- Sits between the side of a pipe crawler's chassis and a flat lifting lug, and sets how far out the lug stands.
- Three M4 screws pass through lug and spacer into the chassis. Measured from the rear one, they lie in line at 0, 22.5 and 42 mm.
- Datum for depth: the chassis side's outer face. A moving platform passes 3.76 mm inboard of it, and the lug must clear that by 5 mm. The tyre starts 9.24 mm outboard, and the lug, 3.42 mm thick, must clear it by 3.5 mm.
- The lug's lower edge extends 7 mm round the screw line.
- Lifting load on the lug: 225 N upwards.
- Wet, with grit and sewage. 400 needed yearly.

The two clearances bracket the thickness. The platform asks for at least 5 - 3.76 = 1.24 mm, and the tyre allows at most 9.24 - 3.42 - 3.5 = 2.32 mm. Sheet of 1.9 mm falls between them and leaves 5.66 mm to the platform and 3.92 mm to the tyre.

I make it one strip, not three washers. It supports the lug between the screws, and there is one piece to hold in place while the screws go in.

It is laser-cut from 304, which stands the sewage without a coating. The strip is 10 mm wide with round ends, so it stays hidden behind the lug's edge, and the 4.5 mm holes keep 2.75 mm of metal at each side.

The part in CadQuery (millimetres):

```python
"""Lug spacer."""

import cadquery as cq

CLEARANCE = {2: 2.4, 2.5: 2.9, 3: 3.4, 4: 4.5, 5: 5.5}
MODULE = 1.5
TEETH = 25
GEAR_STEP = MODULE * TEETH
GEAR_ROW = [k * GEAR_STEP for k in range(9)]
LUG_GAP = 1.9
LUG_SCREWS = [(y, 30) for y in (240, GEAR_ROW[7], 282)]

LUG_HOLES = [(y - LUG_SCREWS[0][0], 0) for y, _ in LUG_SCREWS]

length = LUG_HOLES[-1][0]

strip = (
    cq.Workplane("XY")
    .moveTo(length / 2, 0)
    .slot2D(length + 10, 10)
    .extrude(LUG_GAP)
    .faces(">Z")
    .workplane(origin=(0, 0, LUG_GAP))
    .pushPoints(LUG_HOLES)
    .hole(CLEARANCE[4])
)

result = strip
```
